- The 48 V inlet of a robot joint, soldered upright on its drive board.
- Datum: the board's upper face; z points out of the joint.
- Board: 1.6 mm thick, two 4.5 mm holes, 7.2 mm apart.
- Cable plug: a nose 6.4 x 13.8 mm, 7.5 mm long, with two corners of one short end cut off by 2.1 mm; two 3.5 mm contact sleeves, 7.2 mm apart.
- Cover: a 10 x 17.5 mm window round the part, its outer face at z = 12.4. The plug must be reachable from outside.
- Current: 22 A continuous, 50 A peak.
- A reversed plug would destroy the drive, so it must not go in.
- Live contacts should be shielded from fingers and tools.
- One per joint, 2,500 a year.

Polarity and touch protection both call for a shroud, so the two contacts stand in a moulded PA6 well that copies the plug's keyed outline. Inside it is 6.6 x 14 mm, 0.1 mm clear of the nose all round, and the cut corners at one end refuse a reversed plug.

The wall is 0.8 mm, which makes the outside 8.2 x 15.6 mm and leaves 0.9 mm to the window. The shroud ends at z = 13, just proud of the cover, so the plug can be pushed fully home.

A solid foot, 5 mm high, holds the pins upright. The well above is 8 mm deep and takes the 7.5 mm nose. The pins stop 1 mm below its rim. That keeps off a flat tool laid across the rim, but not a screwdriver's tip, which enters the 6.6 mm well and can bridge the 3.7 mm between the pins. Nor does it keep off a finger: a round tip 12 mm across sinks 6 - √(6² - 3.3²) = 1.0 mm into the well even if it is hard, and flesh gives further. With the cable out, charge left in the drive can keep the pins live, so the socket as drawn, an open well without a cap, misses the shield against fingers and tools. An insulating cap, a piece of its own, is therefore asked of the joint's designer, one to each socket: the plug's keyed nose in silicone rubber, with two blind holes, 3.7 mm wide and 7 mm deep, in place of the sleeves. The nose ends at z = 13 - 7.5 = 5.5, so the pins reach 12 - 5.5 = 6.5 mm into the holes and leave 0.5 mm free. Four ribs along the nose, one in the middle of each side, 1 mm wide and 0.3 mm high, take up its 0.1 mm of play and grip the well, and a head of 8.2 x 15.6 mm, 5 mm thick, rests on the rim to pull it out by. It covers the whole well, so neither a finger nor a screwdriver's tip gets to the pins. The supply is switched off and the drive left to discharge before the cable is pulled, and the cap then stays in until the cable returns.

Each pin is 3.5 mm across, so 50 A gives 50/9.6 = 5.2 A/mm². Below the foot the pins thicken to 4.3 mm to fill the board's holes, and reach 1.4 mm through for solder.

The model of the socket, in OpenSCAD:

```openscad
// Power socket.

$fn = 96;

power_pitch = 7.2;

shroud_size = [8.2, 15.6];
shroud_height = 13;
shroud_chamfer = 2.6;
wall = 0.8;
floor_height = 5;

pin_bottom = -3;
eps = 0.01;

module shroud() {
    x = shroud_size.x / 2;
    y = shroud_size.y / 2;
    polygon([
        [-x + shroud_chamfer, -y],
        [x - shroud_chamfer, -y],
        [x, -y + shroud_chamfer],
        [x, y],
        [-x, y],
        [-x, -y + shroud_chamfer]
    ]);
}

module pin() {
    cylinder(r = 2.15, h = 3);
    cylinder(r = 1.75, h = 15);
}

module socket() {
    difference() {
        linear_extrude(shroud_height)
            shroud();
        translate([0, 0, floor_height])
            linear_extrude(shroud_height - floor_height + eps)
                offset(delta = -wall)
                    shroud();
    }
    for (side = [-1, 1])
        translate([0, side * power_pitch / 2, pin_bottom])
            pin();
}

socket();
```
